- Pressure tube of a flat air cylinder, clamped between two end caps.
- Bore: oval, 62 × 36 mm with 18 mm end radii, for a piston with a rubber lip seal.
- Piston 15.5 mm long, stroke 76.5 mm. It rests on bumpers 6 mm above the rear cap's face and should keep about 1.5 mm from the front cap's spigot.
- Each cap's spigot enters 5 mm and carries an O-ring of 2.5 mm cord, which seals only if the bore does not bulge much.
- Four tie rods, 5.4 mm thick, pass outside at ±33.5 and ±16 mm from the centre. The caps are 78 × 44 mm in outline; the front one is 21 mm thick, the rear one 23 mm.
- Air at up to 0.8 MPa; weld spatter outside.
- 6,000 a year, with cost mattering.

The section is constant, so an oval tube is extruded, drawn to size and sawn. Milling an oval bore in each piece would cost far more at 6,000 a year. 6061-T6 extrudes well, and hard anodising gives the seal a surface that wears slowly.

An oval tube bends under pressure where a round one only stretches. With 26 mm flats and 0.8 MPa, the bending moment at the middle of a flat is about 145 N mm per mm of length. A 3 mm wall gives 6 × 145/3² = 97 MPa. A 2 mm wall would see more than twice that and bulge over three times as far, which the O-rings could not follow. At 68 × 42 outside, the tie rods still clear it by 2.3 mm.

The length is the sum of bumper, piston, stroke, gap and front spigot: 6 + 15.5 + 76.5 + 1.5 + 5 = 104.5 mm. Both bore ends have a 0.8 mm chamfer, so the seal and O-rings slide in uncut.

The part in CadQuery (millimetres):

```python
"""Barrel."""

import cadquery as cq

BORE_W, BORE_H, BARREL_WALL, BARREL_L, BARREL_LEAD = 62, 36, 3, 104.5, 0.8  # the area of a 50 mm bore


def oval(grow):
    """The bore's outline, grown all round."""
    return cq.Workplane("XY").slot2D(BORE_W + 2 * grow, BORE_H + 2 * grow)


barrel = oval(BARREL_WALL).extrude(BARREL_L).cut(oval(0).extrude(BARREL_L))

# the bore's edges at both ends
bore_box = cq.selectors.BoxSelector(
    (-BORE_W / 2 - 1, -BORE_H / 2 - 1, -1),
    (BORE_W / 2 + 1, BORE_H / 2 + 1, BARREL_L + 1),
    boundingbox=True,
)
barrel = barrel.faces("|Z").edges(bore_box).chamfer(BARREL_LEAD)

result = barrel
```
